This hinge half joins a folding rotor arm to a drone's frame; 6,000 are needed a year, for left- and right-handed corners. From the vertical pivot axis, at mid-height, the frame's face lies 46 mm behind. It has M6 threads and 8 mm dowel bores at ±21 mm across and ±25 mm up, round a 38 mm cable way that must stay open. The arm's head is 64 mm high and turns on a 12 mm pivot in flanged bushes, 14 mm outside and 6 mm long, with 0.95 mm flanges. Open, the arm points 42° to the lock side; it folds 128° the other way. Its lug lands 33 mm along the open arm, 31 to 50 mm to the lock side. A 7 mm thick lock link pulls 3 kN from a 6 mm pin 13.2 mm behind the pivot and 44.6 mm to the lock side, and swings out to a 4 mm stop pin. The rotor lifts up to 630 N, 825 mm along the arm.

The lift bends the joint with 630 × 0.825 = 520 N·m. Two ears take it as a couple. With 66 mm between them the bushes' centres are 72 mm apart, so each ear carries 7.2 kN. Across the bore the ear is 56 mm wide and at least 8 mm thick, which gives 7,200 / (42 × 8) = 21 MPa.

At 6,000 a year I forge it in 6061-T6 and machine only what must fit: the back, the floor under the screw heads, the ears' inner faces, the link's 7.2 mm slot and the holes. The pivot bores are reamed in one line.

Dies can't fill sharp corners cleanly, so the forging has 5 mm radii at the feet of the ears and the lug, and 2 mm on its outer edges. That leaves the arm's lug 17 of its 19 mm to land on. The dies part at the base's floor; only the rim there, where the flash is trimmed, stays sharp. The faces that bolt up would not be flat as forged, so the back and the floor have 1 mm more each, which is milled off to leave 7 mm. Beside the lug this cut starts 19 mm from mid-height; from 25 mm, half of each 10 mm screw head would sit on the forged floor. It also takes off the radius at the ears' inner feet, which would reach 4 mm under the heads.

Because the open arm points 42° aside, the lift also twists the base, with 630 × 0.552 = 348 N·m. Spread over four points 33 mm from the centre that is 2.7 kN each. I counterbore the screw holes to 8 mm, 3.6 mm deep, so that dowel sleeves carry this and the screws only clamp.

One lug holds both lock pins and forms the arm's stop. Everything is symmetrical about mid-height, so the piece turned over serves the other hand.

The model, in CadQuery:

```python
"""Fork."""

from math import cos, radians, sin, tan
import cadquery as cq

X = cq.Vector(1, 0, 0)
Y = cq.Vector(0, 1, 0)
Z = cq.Vector(0, 0, 1)
SIDES = (1, -1)
CLEAR = {3: 3.4, 4: 4.5, 5: 5.5, 6: 6.6}
PORTS = [(y, z) for y in (-21, 21) for z in (-25, 25)]  # screw ports
WINDOW_D = 38  # cable way through fork and beam
DOWEL_D = 8
DOWEL_IN_FORK = 3.6
SWEEP = 42
FORK_BACK, FORK_FLOOR, FORK_GAP, FORK_SEAT, FORK_R = 46, 39, 33, 41, 28
BUSH_D = 14
HEAD_SIDE = 29
LUG_ROOT = 27
LUG_FROM = 33
FORGE_DRAFT = 3
LINK_X, LINK_Y, LINK_SWING = 20, 42, 27


def slope(angle):
    return tan(radians(angle))


def plain(spots, along, d, through, flat=False):
    """Holes whose full diameter reaches that deep."""
    return [(cq.Vector(*p), along, d, through, flat) for p in spots]


def above_and_below(half):
    return [*half, *((u, -v) for u, v in reversed(half))]


def block(x0, x1, y0, y1, z0, z1):
    return cq.Workplane("XY").box(x1 - x0, y1 - y0, z1 - z0, centered=False).translate((x0, y0, z0))


def rounded(points, corner):
    return cq.Sketch().polygon([*points, points[0]]).vertices().fillet(corner)


def drafted(points, plane, height, draft, corner):
    """A counterclockwise polygon raised (or sunk) from the plane, its sides leaning in by the draft."""
    shift, far = abs(height) * slope(draft), []
    corners = [cq.Vector(*p, 0) for p in points]
    for k, p in enumerate(corners):
        a = (p - corners[k - 1]).normalized()
        b = (corners[(k + 1) % len(corners)] - p).normalized()
        q = p + Z.cross(a + b) * (shift / (1 + a.dot(b)))
        far.append((q.x, q.y))
    top = rounded(far, corner - shift).moved(cq.Location(cq.Vector(0, 0, height)))
    return plane.placeSketch(rounded(points, corner), top).loft(ruled=True)


def drill(body, holes):
    """Drills and reams the holes; a twist drill leaves its 118 degree point."""
    for at, along, d, depth, flat in holes:
        r = d / 2
        tip = depth + (0 if flat else 0.6 * r)
        tool = (
            cq.Workplane(cq.Plane(origin=at, xDir=Y, normal=Y.cross(along)))
            .polyline([(0, 0), (r, 0), (r, depth), (0, tip)])
            .close()
            .revolve(360, (0, 0), (0, 1))
        )
        body = body.cut(tool)
    return body


def swung(x, y, angle):
    c, s = cos(radians(angle)), sin(radians(angle))
    return x * c - y * s, x * s + y * c


def in_fork(x, y):
    """A point of the open arm, in the fork's plan."""
    return swung(x, y, SWEEP)


def stop_face(y):
    """Where the arm's lug meets the fork."""
    return LUG_FROM + (y - LUG_ROOT) * slope(FORGE_DRAFT), y


stop_x, stop_y = swung(11, 5, LINK_SWING)
LINK_STOP = (LINK_X + stop_x, LINK_Y + stop_y)  # pin that ends the link's swing
FORK_LUG, LUG_DRAFT, LINK_SLOT, SLOT_FLOOR = 14, 1.5, 3.6, -21
FORK_HOLES = [
    *plain([(-FORK_FLOOR, 0, 0)], X * -1, WINDOW_D, 8, flat=True),
    *(h for s in SIDES for h in plain([(0, 0, s * (FORK_SEAT + 3))], Z * -s, 24, 3, flat=True)),
    *plain([(0, 0, FORK_SEAT)], Z * -1, BUSH_D, 2 * FORK_SEAT + 1),
]
FORK_JIG_HOLES = [
    *plain([(-FORK_BACK, y, z) for y, z in PORTS], X, CLEAR[6], 8),
    *plain([(-FORK_BACK, y, z) for y, z in PORTS], X, DOWEL_D, DOWEL_IN_FORK),
    *plain([(*in_fork(LINK_X, LINK_Y), FORK_LUG)], Z * -1, 6, 2 * FORK_LUG + 1),
    *plain([(*in_fork(*LINK_STOP), FORK_LUG)], Z * -1, 4, 2 * FORK_LUG + 1),
]


FOOT_R, EDGE_R, STOCK = 5, 2, 1  # the forging's radii, and what is milled off its back and floor


def leaning(y0, y1, z0, z1, length):
    """A block out from the floor, its upper and lower faces leaning in by the draft."""
    lean, end = length * slope(LUG_DRAFT), length - FORK_FLOOR
    return (
        cq.Workplane("XZ", origin=(0, y1, 0))
        .polyline([(-FORK_FLOOR, z0), (end, z0 + lean), (end, z1 - lean), (-FORK_FLOOR, z1)])
        .close()
        .extrude(y1 - y0)
    )


def fork_forging():
    """Base, two ears, and one lug for the lock; the dies part at the floor of the base, and the flash is trimmed along its outline."""
    floor = -FORK_FLOOR - STOCK
    rim = cq.Workplane("YZ", origin=(floor, 0, 0))
    base = above_and_below([(69, 15.5), (32, 44.5), (-32, 44.5)])

    tip_x, tip_y = FORK_R * sin(radians(FORGE_DRAFT)), FORK_R * cos(radians(FORGE_DRAFT))
    root = tip_y + (FORK_BACK + tip_x) * slope(FORGE_DRAFT)
    ear_plan = (
        cq.Workplane("XY")
        .moveTo(tip_x, -tip_y)
        .threePointArc((FORK_R, 0), (tip_x, tip_y))
        .lineTo(-FORK_BACK, root)
        .lineTo(-FORK_BACK, -root)
        .close()
        .extrude(50)
    )
    lug_plan = (
        cq.Workplane("XY", origin=(0, 0, -50))
        .polyline([(-FORK_BACK, 29), (-13, 31), in_fork(*stop_face(HEAD_SIDE + 2)), in_fork(*stop_face(57)), (-FORK_BACK, 68)])
        .close()
        .extrude(100)
    )

    lug = (
        leaning(20, 80, -FORK_LUG, FORK_LUG, 50)
        .intersect(lug_plan)
        .edges()
        .filter(lambda e: e.Center().x > 1 - FORK_FLOOR)
        .fillet(EDGE_R)
    )
    back = drafted(base, rim, FORK_FLOOR - FORK_BACK, FORGE_DRAFT, corner=4).faces("<X").edges().fillet(EDGE_R)
    ear = (
        leaning(-40, 40, FORK_GAP - 2.4, FORK_SEAT + 2.6, FORK_FLOOR + FORK_R + 1)
        .intersect(ear_plan)
        .faces(">Z")
        .edges("not <X")
        .fillet(EDGE_R)  # the inner edges are milled away
    )

    body = (
        block(floor, floor + 2 * STOCK, -60, 100, -70, 70)  # runs out into the flash
        .union(ear)
        .union(ear.mirror("XY"))
        .union(lug)
    )
    feet = body.faces("|X").faces(">X").val().innerWires()
    body = body.newObject([edge for foot in feet for edge in foot.Edges()]).fillet(FOOT_R)
    return body.intersect(rim.placeSketch(rounded(base, 4)).extrude(80)).union(back)


fork = (
    fork_forging()
    .cut(block(-60, -FORK_BACK, -40, 80, -50, 50))
    .cut(block(-FORK_FLOOR, 40, -40, 22, -FORK_GAP, FORK_GAP))
    .cut(block(-FORK_FLOOR, 40, 20, 80, 19, FORK_GAP))  # beside the lug's foot
    .cut(block(-FORK_FLOOR, 40, 20, 80, -FORK_GAP, -19))
    .cut(block(SLOT_FLOOR, 20, 22, 75, -LINK_SLOT, LINK_SLOT))
)

result = drill(fork, FORK_HOLES + FORK_JIG_HOLES)
```
